Needed: 18 N on each of two jaws, squeezing them toward a 1.5 mm rod that runs between them. Datum: the rod's axis, X along it, Z up, mm. Each jaw's back has a groove of 0.3 radius at Z 0, with its bottom 1.34 from the axis, and lips 3.04 apart along X. The jaws reach down to Z −0.6. The squeeze may not load anything but the jaws. The whole clamp travels along a trough in the stage's base, 4.0 wide with its floor at Z −1.9. The jaws' backs are 1.4 from the axis, and each jaw hangs on a thin leaf that lets it move inward at about 45 N/mm while the rod is out. The spring goes on from below, before the rod is in, and must find the grooves by itself. Force matters: too little and the table slips, too much and the drive stalls. Expect sharp jolts along X. Yearly quantity: 400.

Both jaws get the same force if one spring joins them, so this is a C that passes under the rod and closes the load on itself.

The arms are 0.25 mm thick and 3.0 mm wide, which fits between the lips with 0.02 mm of play each way. The bottom reaches Z −1.75, 0.15 mm above the trough's floor. Each arm ends in a round nose of 0.25 mm radius that rides up over the jaw's back and drops into the groove.

In the free shape the noses stand 1.25 mm from the axis, so the grooves spread them 0.09 mm a side to give 18 N. With 1.63 mm from nose to the middle of the bottom strip, the bending moment is 29 N mm on 0.031 mm³, about 940 MPa. That needs 420 steel at 50 HRC. Riding over the jaws' backs takes 0.15 mm a side, but with the rod out the jaws give way at some 6 N. With the rod in, the spring would have to take it all, at about 1570 MPa, and could stay bent, so it must go on first.

With only 0.09 mm of spread, an error of 0.01 mm changes the force by a ninth. The spring is therefore wire-cut after hardening, not bent.

The model, in FreeCAD:

```python
"""Clamp spring. Passes under the rod; its round noses ride over the holder's jaws into their grooves.

The rod's axis lies at Z 2.7 here (DRIVE_Z), not at Z 0.
"""

import math
import FreeCAD as App
import Part
from FreeCAD import Vector

DRIVE_Z = 2.7
ROOT_R = 0.15
JAW_BACK = 1.4
GROOVE_DEPTH = 0.06
SPRING_W, SPRING_T, SPRING_R, SPRING_FOOT, SPRING_PRELOAD, NOSE_H, NOSE_R = 3, 0.25, 1, 0.95, 0.09, 0.35, 0.25


def about(middle, size):
    return middle - size / 2, middle + size / 2


def mirrored(half):
    """Both halves of a symmetric outline of corners (y, z, radius)."""
    return half + [(-y, z, r) for y, z, r in reversed(half)]


def profile(corners):
    points = [Vector(0, y, z) for y, z, _ in corners]
    bends = []  # start, middle and end of the outline's turn at each corner
    for i, (_, _, radius) in enumerate(corners):
        corner = points[i]
        if not radius:
            bends.append((corner, None, corner))
            continue
        back = (points[i - 1] - corner).normalize()
        ahead = (points[(i + 1) % len(points)] - corner).normalize()
        half_angle = back.getAngle(ahead) / 2
        trim = radius / math.tan(half_angle)
        inward = (back + ahead).normalize()
        middle = corner + inward * (radius / math.sin(half_angle) - radius)
        bends.append((corner + back * trim, middle, corner + ahead * trim))

    edges = []
    for i, (start, middle, end) in enumerate(bends):
        edges.append(Part.LineSegment(bends[i - 1][2], start).toShape())
        if middle is not None:
            edges.append(Part.Arc(start, middle, end).toShape())
    return Part.Face(Part.Wire(edges))


def clamp_spring_corners():
    apex = JAW_BACK - GROOVE_DEPTH - SPRING_PRELOAD - (math.sqrt(2) - 1) * NOSE_R
    inner, outer = apex + NOSE_H, apex + NOSE_H + SPRING_T
    low, high = about(DRIVE_Z, 2 * NOSE_H)
    return mirrored([(outer, SPRING_FOOT, SPRING_R + SPRING_T), (outer, high, 0), (inner, high, 0),
                     (apex, DRIVE_Z, NOSE_R), (inner, low, ROOT_R), (inner, SPRING_FOOT + SPRING_T, SPRING_R)])


section = profile(clamp_spring_corners())
spring = section.translated(Vector(-SPRING_W / 2, 0, 0)).extrude(Vector(SPRING_W, 0, 0))

result = spring
Part.show(result)
```
